Moving cables in a small vacuum positioner must not tug at their solder joints. A clamp holds each cable where it enters a slide or lies in a duct, nine places per unit, so 360 a year.

- Datum: the axis of one M2 screw, which comes up from below through a flat seat.
- The cable is 2.2 mm across, with a soft PTFE jacket. It runs 4.5 mm to one side of the screw, in a channel 2.6 mm wide that sinks it 0.8 mm below the seat.
- It must be gripped without crushing the thin cores inside.
- Room in a slide: 5 mm along the cable, 6.5 mm to either side of the screw, 3 mm above the seat. A slide passes over it.
- Room in a duct: a pocket that locates the clamp, 4.4 mm along the cable, 6.5 mm to the cable's side of the screw and 2.7 mm to the other, its corners rounded by 1.2 mm. The height is the same.
- No tool can reach it from above once the slide is built.

Nothing can hold a nut from above, so the clamp itself carries the thread. In 2 mm of 6061 aluminium an M2 screw finds five turns, enough for a cable, and 1 mm of the height stays free.

The plate is 4 × 8.8 mm, which leaves 0.2 mm all round in a duct's pocket. Its groove is 2.2 wide and 1.2 deep. With the 0.8 mm channel below, that leaves 2.0 mm for a 2.2 mm cable, so the jacket is squeezed by 0.2 mm and no more, however hard the screw is turned. The plate lands on its seat on both sides of the groove: a 0.7 mm heel outside the cable, of which 0.5 mm bears beside the wider channel, and a longer toe round the screw.

Groove, thread and outline are all cut from one side of a sheet, many clamps to a set-up. The corners are rounded by 1 mm.

The model, in CadQuery:

```python
"""Cable clamp."""

import cadquery as cq

COAX_D, CORE_D, SCREEN_T, JACKET_T = 0.8, 0.5, 0.05, 0.15
CABLE_D, CABLE_Y = round(COAX_D + 2 * (CORE_D + SCREEN_T + JACKET_T), 1), 4.5
CABLE_SINK = 0.8
CABLE_SQUEEZE = 0.2
CLAMP_L = 4
CLAMP_Y = (-2.5, 6.3)
CLAMP_T = 2
CLAMP_R = 1
CLAMP_GROOVE = CABLE_D - CABLE_SINK - CABLE_SQUEEZE
STAND = (True, True, False)

clamp = (
    cq.Workplane("XY", origin=(0, sum(CLAMP_Y) / 2, 0))
    .box(CLAMP_L, CLAMP_Y[1] - CLAMP_Y[0], CLAMP_T, centered=STAND)
    .edges("|Z")
    .fillet(CLAMP_R)
)
clamp = clamp.cut(cq.Workplane("XY").circle(2 / 2).extrude(CLAMP_T))
clamp = clamp.cut(
    cq.Workplane("XY", origin=(0, CABLE_Y, 0))
    .box(CLAMP_L, CABLE_D, CLAMP_GROOVE, centered=STAND)
)

result = clamp
```
